Welding cable, gas hose and feeder leads run up behind a robot's upper arm and must be held clear of it at two heights.

- Datum at each height: midway between two M5 threads, 18 mm apart along the arm, in its flat inner face.
- The arm's rear edge lies up to 38 mm behind the datum. From the inner face the arm is 88 mm thick.
- The bundle's centre runs parallel to the arm, 64 mm behind the datum and 70 mm from the inner face toward the outer one.
- The bundle holds a 14 mm cable, a 10 mm hose and a few thin leads. It pulls up to 50 N in any direction as the arm swings.
- Leads are changed on site without special tools.
- Spatter falls on it. 3,000 a year.

The fixing face and the bundle lie on two sides of the arm's rear edge, so an angle of sheet steel fits: one leg on the inner face, the other standing behind the arm. It is 3 mm S235, 34 mm wide, laser-cut, folded once and zinc plated.

The rear leg stands about 8 mm clear of the arm's edge and is some 90 mm long. Two 4 × 10 mm slots, 18 mm apart, straddle the bundle's line, so an ordinary cable tie holds the leads and a cutter frees them.

A pull bends the bracket hardest at its screw holes, where 23 mm of width is left. They lie √(64² + 71.5²) = 96 mm from the bundle, so the stress is at most 50 × 96 / (23 × 3² / 6) = 139 N/mm², against a yield strength of 235. The piece is symmetrical along the arm and serves at both heights.

CAD program (build123d, mm):

```python
"""Loom bracket. The welding leads are tied to its outer leg.

The brief's datum lies at x = -70, y = -90, z = 0. The arm runs along z, with its rear toward -x and its outer face toward -y.
"""

from dataclasses import dataclass, replace
from build123d import *

def up(z, x=0, y=0):
    return Plane((x, y, z), (1, 0, 0), (0, 0, 1))


def far(y, x=0, z=0):
    return Plane((x, y, z), (1, 0, 0), (0, 1, 0))


def front(x, y=0, z=0):
    return Plane((x, y, z), (0, 1, 0), (1, 0, 0))


PITCH = {3: 0.5, 4: 0.7, 5: 0.8, 6: 1, 8: 1.25, 10: 1.5, 12: 1.75, 16: 2}
CLEARANCE = {3: 3.4, 4: 4.5, 5: 5.5, 6: 6.6, 8: 9, 10: 11, 12: 13.5, 16: 18}
SPOT_FACE = {3: 6.5, 4: 8, 5: 10, 6: 11, 8: 15, 10: 18, 12: 20, 16: 34}
CENTRE = ((0, 0),)


@dataclass(frozen=True)
class Bore:
    """Round holes that go into a face, with a lead-in chamfer."""
    face: Plane
    d: float
    depth: float
    lead: float = 0
    spots: tuple = CENTRE


@dataclass(frozen=True)
class Bolts:
    """Screws through a joint face of a link; the face looks toward their heads."""
    name: str
    link: Location
    face: Plane
    spots: tuple
    m: int
    grip: float
    length: float
    through: float = 0  # thickness of the second wall, where the screws go right through it
    standard: str = "ISO4762"

    def on(self, place):
        """The same screws, seen from a piece that stands at that place."""
        return replace(self, link=place, face=Plane(place.inverse() * self.link * self.face.location))

    @property
    def thread_depth(self):
        return self.through or self.length - self.grip + 2 * PITCH[self.m]

    @property
    def drill_depth(self):
        return self.through or self.thread_depth + 3 * PITCH[self.m]

    def holes(self):
        return Bore(self.face.offset(self.grip), CLEARANCE[self.m], self.grip, spots=self.spots)

    def far_holes(self):
        """In the second wall, where nuts stand behind it."""
        return Bore(self.face, CLEARANCE[self.m], self.through, spots=self.spots)

    def seats(self, depth):
        return Bore(self.face.offset(self.grip + depth), SPOT_FACE[self.m], depth, spots=self.spots)


PEDESTAL_H = 350
SHOULDER_X, SHOULDER_Z = 160, 450
POSE = {"J1": -10, "J2": -29, "J3": -6, "J4": 0, "J5": -112, "J6": 0}  # from: upper arm upright, forearm and wrist level
BASE = Pos(0, 0, PEDESTAL_H)
TURRET = BASE * Rot(0, 0, POSE["J1"])
ARM = TURRET * Pos(SHOULDER_X, 0, SHOULDER_Z) * Rot(0, POSE["J2"], 0)
ARM_INNER = -90
LOOM_Z, LOOM_X, LOOM_Y = (190, 420), -136, -160
TIE_SLOT = (4, 10)
LOOM_SCREWS = Bolts("Loom bracket screw", ARM, far(ARM_INNER), [(-70, -z + v) for z in LOOM_Z for v in (-9, 9)], 5, 3, 12, 10)
HIGH = (Align.CENTER, Align.CENTER, Align.MAX)


def cut(*bores):
    for b in bores:
        with Locations(b.face), Locations(*b.spots):
            Cylinder(b.d / 2, b.depth, align=HIGH, mode=Mode.SUBTRACT)
            if b.lead:
                Cone(b.d / 2, b.d / 2 + b.lead, b.lead, align=HIGH, mode=Mode.SUBTRACT)


def skim(face, length, width, height, corner=0):
    """Takes off what stands above a face."""
    extrude(rounded(face, length, width, corner), height, mode=Mode.SUBTRACT)


def rounded(face, length, width, corner=0, at=(0, 0)):
    with BuildSketch(face) as sketch, Locations(at):
        RectangleRounded(length, width, corner) if corner else Rectangle(length, width)
    return sketch.sketch


def folded(face, path, t):
    """The section of a sheet along the middle line of its right-angled bends; the inner radius is its thickness."""
    with BuildSketch(face) as sketch:
        with BuildLine():
            sides, ways = [], [(Vector(b) - Vector(a)).normalized() for a, b in zip(path, path[1:])]
            for hand in (1, -1):
                normals = [Vector(-w.Y, w.X) * hand * t / 2 for w in ways]
                sides.append([Vector(path[0]) + normals[0], *[Vector(p) + a + b for p, a, b in zip(path[1:], normals, normals[1:])], Vector(path[-1]) + normals[-1]])
            Polyline(*sides[0], *sides[1][::-1], close=True)
        make_face()
        for k, (a, b) in enumerate(zip(ways, ways[1:])):
            inner = 0 if a.cross(b).Z > 0 else 1
            for side, r in ((inner, t), (1 - inner, 2 * t)):
                fillet(sketch.vertices().sort_by_distance(sides[side][k + 1])[0], r)
    return sketch.sketch


t = LOOM_SCREWS.grip
with BuildPart() as bracket:
    extrude(folded(up(0), [(-58, ARM_INNER + t / 2), (LOOM_X + 18, ARM_INNER + t / 2), (LOOM_X + 18, LOOM_Y - 18)], t), 17, both=True)
    for way in (-1, 1):
        skim(front(LOOM_X, LOOM_Y + way * 9), *TIE_SLOT, 30, 1)
    cut(Bore(far(ARM_INNER + t), CLEARANCE[5], t, spots=[(x, v + LOOM_Z[0]) for x, v in LOOM_SCREWS.spots[:2]]))

result = bracket.part
```
